- The plunger end that pushes meat strips down on to a grinder's turning auger.
- Datum: the tray's upper face round the feed hole; distances run downward.
- The hole is 48 mm across for the first 46 mm, then 50.6 mm.
- The auger's top is at 128.3 mm. The plunger must never touch it, even when pushed as far as it goes.
- A moulded polypropylene handle, with a flat foot 62 mm across, is joined on top for good. Under that foot stands a ring, 41.2 mm across and 2.5 mm high, that centres it in the plunger's open top.
- Push: 100 N. It is pulled out and put back many times in a batch.
- Food contact, hot washing. 3,000 a year.

Safety fixes the length. A 62 mm collar lands on the tray round the 48 mm hole, and the ram below it is 121 mm long, so it stops 7.3 mm above the auger however hard it is pushed.

Polypropylene suits food and hot water, and it welds to the handle, which closes the hollow inside against juice. At the volume asked for, an injection mould pays.

The ram is 46.5 mm across under the collar, 0.75 mm clear all round once it is fully down. It tapers to 44 mm at the foot, which leaves 2 mm all round in the 48 mm hole and 3.3 mm in the wider part below, so some soft meat and juice can rise beside it. The taper is draft for the mould, and it also helps the ram find the hole. A 3.5 mm radius on the foot's edge does the same.

The walls are 2.5 mm at the top and about 3.5 mm near the foot, because the core needs more draft than the outside. The closed foot is 2.5 mm thick. Spread over it, 100 N bends it with about 4 MPa, far below what polypropylene bears.

The model, in CadQuery:

```python
"""Pusher ram. Z points up from the collar's top face, 2.5 mm above the tray's upper face."""

import cadquery as cq

COLLAR_D = 62
PUSHER_WALL = 2.5
RAM_D, RAM_L = 46.5, 121


def turned(*outline):
    """The outline, as (diameter, z), revolved about the Z axis."""
    return (
        cq.Workplane("XZ")
        .polyline([(d / 2, z) for d, z in outline])
        .close()
        .revolve(360, (0, 0, 0), (0, 1, 0))
    )


w, foot = PUSHER_WALL, -PUSHER_WALL - RAM_L
ram = turned(
    (0, foot),
    (RAM_D - 2.5, foot),
    (RAM_D, -w),
    (COLLAR_D - 0.1, -w),
    (COLLAR_D, 0),
    (RAM_D - 2 * w, 0),
    (RAM_D - 2 * w - 4.4, foot + w),
    (0, foot + w),
)
ram = ram.faces("<Z").edges().fillet(3.5)
ram = ram.faces(cq.selectors.NearestToPointSelector((0, 0, foot + w))).edges().fillet(1)

result = ram
```
